- Holds the water or silicone oil of a rotary evaporator's bath at up to 180 °C. It is the only liquid barrier.
- Coordinates: z up from the bench; radii about two centres at x ±18, so the plan is an oval.
- Must take a 185 mm round flask, and 4 litres with 20 mm of freeboard.
- Hangs on a rubber ring: top face at z 195, radius 114 to 117.2; inner face at radius 112.8 from z 190 to 193.
- Must shed drips outside a housing edge of radius 119.5 at z 191.
- The housing's inside is at radius 115 at z 74 and 117 at z 179. A plastic shelf reaches in to y 97 at z 79.
- A heater plate, radius 54, is fixed under the floor at z 62: 1,400 W, up to 220 °C. A 15 x 15 probe block is fixed outside at x -10, z 121.
- A central tie pulls down with 45 N.
- Wiped with water and ethanol. 4,000 a year.

Nothing may leak, so the pan is one seamless drawing, with no hole in it. Aluminium 3003 draws deep, brazes well and spreads heat. At 1,400 W over the plate's 13,050 mm², its 2 mm floor drops only about 1 K. The inside and rim get a PTFE coat after brazing.

- The floor is flat to radius 55, just past the plate. A 48 mm corner then eases the draw, clears the flask and keeps about 3 mm from the shelf.
- The wall opens from radius 101.5 to 105.5, so it leaves the punch. Its depth of 133 mm puts 4 litres about 28 mm below the rim.
- Near the top it steps out to radius 110. The neck then centres in the ring with 0.65 mm a side, enough for 0.5 mm of growth when hot.
- The flange runs out to radius 121 and turns down to z 192, so drips fall outside the housing's edge.
- The probe block lands on the oval's straight side, where the wall is flat.

CAD program (OpenSCAD, mm):

```openscad
// Pan.

$fn = 180;

END = 18;
PAN_T = 2;
PAN_FLOOR = 64;
PAN_TOP = 197;
PAN_LINE = [[0, PAN_FLOOR], [101.5, PAN_FLOOR], [105.5, 185.5], [110, 189], [110.3, PAN_TOP], [120.8, PAN_TOP], [121, 192]];
PAN_RADII = [48, 4, 3, 3.5, 3];
ARC_STEP = 4;  // degrees per facet in the section's fillets

function unit(v) = v / norm(v);

// The step of length d to the right of the direction v.
function right(v, d) = d * [unit(v).y, -unit(v).x];

// The fillet of radius r at corner b of the line a-b-c, moved d to the right.
function fillet(a, b, c, r, d) =
    let (
        u = unit(b - a),
        v = unit(c - b),
        turn = atan2(cross(u, v), u * v),
        side = sign(turn),
        centre = b + unit(v - u) * r / cos(turn / 2),
        start = atan2(u.y, u.x) - 90 * side,
        steps = ceil(abs(turn) / ARC_STEP)
    )
    [for (i = [0 : steps])
        let (t = start + turn * i / steps)
        centre + (r + side * d) * [cos(t), sin(t)]];

// The filleted line, moved d to the right.
function pan_line(d) =
    let (n = len(PAN_LINE) - 1)
    [
        PAN_LINE[0] + right(PAN_LINE[1] - PAN_LINE[0], d),
        for (i = [1 : n - 1])
            each fillet(PAN_LINE[i - 1], PAN_LINE[i], PAN_LINE[i + 1], PAN_RADII[i - 1], d),
        PAN_LINE[n] + right(PAN_LINE[n] - PAN_LINE[n - 1], d)
    ];

module section() {
    inner = pan_line(0);
    outer = pan_line(PAN_T);
    polygon(concat(outer, [for (i = [len(inner) - 1 : -1 : 0]) inner[i]]));
}

// A section in the XZ plane, run round the oval plan.
module oval() {
    for (a = [0, 180])
        rotate(a)
            translate([END, 0, 0])
                rotate(-90)
                    rotate_extrude(angle = 180)
                        children();

    rotate([90, 0, 90])
        linear_extrude(2 * END, center = true) {
            children();
            mirror([1, 0]) children();
        }
}

module pan() {
    oval() section();
}

pan();
```
